- Job: first reduction of a powered knee, 5.45:1 from a 13 mm pulley.
- Belt: four ribs, profile PH, 1.6 mm apart; its cords run 0.8 mm outside the rims.
- All positions from the shoulder on the shaft: belt centre 4.6 mm; shaft hexagon, 8.03 across flats, 0 to 6.4, then tapering to the bearing's 7 mm journal at 7.1.
- A 607 bearing in an eccentric cup ends at 7.5. The cup reaches 18.5 mm from the shaft's axis; only the bearing's inner ring, 10.8 mm across, may be touched.
- The housing wall is at 9.0. A hood on the other side lies at 0.3, with an eye of 6.8 mm radius round the shaft.
- Load: 150 N in each span, 3 N m at peak, reversing without backlash.
- Ten are needed each year.

With the cords 0.8 mm outside both rims, 5.45 × 14.6 − 1.6 gives a diameter of 78 mm. The load is light and the wheel turns fast, so it is 7075. Grooves and pilot hole are turned in one chucking and so run true.

The belt's width takes the rim to 8.2 mm, past the cup's end at 7.5. The pulley is therefore dished: a 2.5 mm web near the hood, and a 3 mm rim that passes round the cup with its inside at 36 mm radius. Six 14 mm holes lighten the web.

The hub is 16 mm across and ends in a 10.8 mm nose, 0.2 short of the bearing, so that it can touch the inner ring only. The hexagon is broached at 8.00 and pressed on the shaft.

CAD program (OpenSCAD, mm):

```openscad
// Knee large pulley. The shaft's shoulder lies at z = -7, and z rises toward the bearing.

$fn = 96;

END_PLAY = 0.2;  // of a shaft between its two bearings
RIB_PITCH = 1.6;  // ISO 9982 profile PH
RIB_DEPTH = 1.3;
RIB_ROOT = 0.4;
RIB_ANGLE = 40;
BELT_Z = -2.4;
BELT_RIBS = 4;
RIBS = [for (k = [0 : BELT_RIBS - 1]) BELT_Z + (k - (BELT_RIBS - 1) / 2) * RIB_PITCH];
PULLEY_Z = [-6, 1.2];
PULLEY_WEB = -3.5;
PULLEY_RIM = 3;
PULLEY_HOLES = [6, 19, 14];  // count, circle's radius, diameter
INPUT_HEX = 8;
INPUT_HEX_Z = [-7, 0.5];
PULLEY_D = 78;

nose = INPUT_HEX_Z[1] - END_PLAY;
hub = -END_PLAY;
eps = 0.01;

// A solid of revolution about z from its half section, as (diameter, z).
module turned(profile) {
    rotate_extrude($fn = 240)
        polygon([for (p = profile) [p[0] / 2, p[1]]]);
}

// Half section of a pulley's grooves, z rising.
function rib_grooves(diameter) =
    let (
        mouth = RIB_ROOT / 2 + RIB_DEPTH * tan(RIB_ANGLE / 2),
        root = diameter - 2 * RIB_DEPTH
    )
    [for (z = RIBS) each [
        [diameter, z - mouth],
        [root, z - RIB_ROOT / 2],
        [root, z + RIB_ROOT / 2],
        [diameter, z + mouth]
    ]];

function large_pulley_section(diameter) = [
    [0, INPUT_HEX_Z[0]],
    [12.5, INPUT_HEX_Z[0]],
    [12.5, PULLEY_Z[0]],
    [diameter, PULLEY_Z[0]],
    each rib_grooves(diameter),
    [diameter, PULLEY_Z[1]],
    [diameter - 2 * PULLEY_RIM, PULLEY_Z[1]],
    [diameter - 2 * PULLEY_RIM, PULLEY_WEB],
    [16, PULLEY_WEB],
    [16, hub],
    [10.8, hub],
    [10.8, nose],
    [0, nose]
];

module hexagon(across_flats) {
    circle(r = across_flats / 2 / cos(30), $fn = 6);
}

module ring_of(count, radius) {
    for (k = [0 : count - 1])
        rotate(30 + 360 * k / count)
            translate([radius, 0])
                children();
}

difference() {
    turned(large_pulley_section(PULLEY_D));
    translate([0, 0, INPUT_HEX_Z[0] - eps])
        linear_extrude(INPUT_HEX_Z[1] - INPUT_HEX_Z[0] + eps) {
            ring_of(PULLEY_HOLES[0], PULLEY_HOLES[1])
                circle(d = PULLEY_HOLES[2]);
            hexagon(INPUT_HEX);
        }
}
```
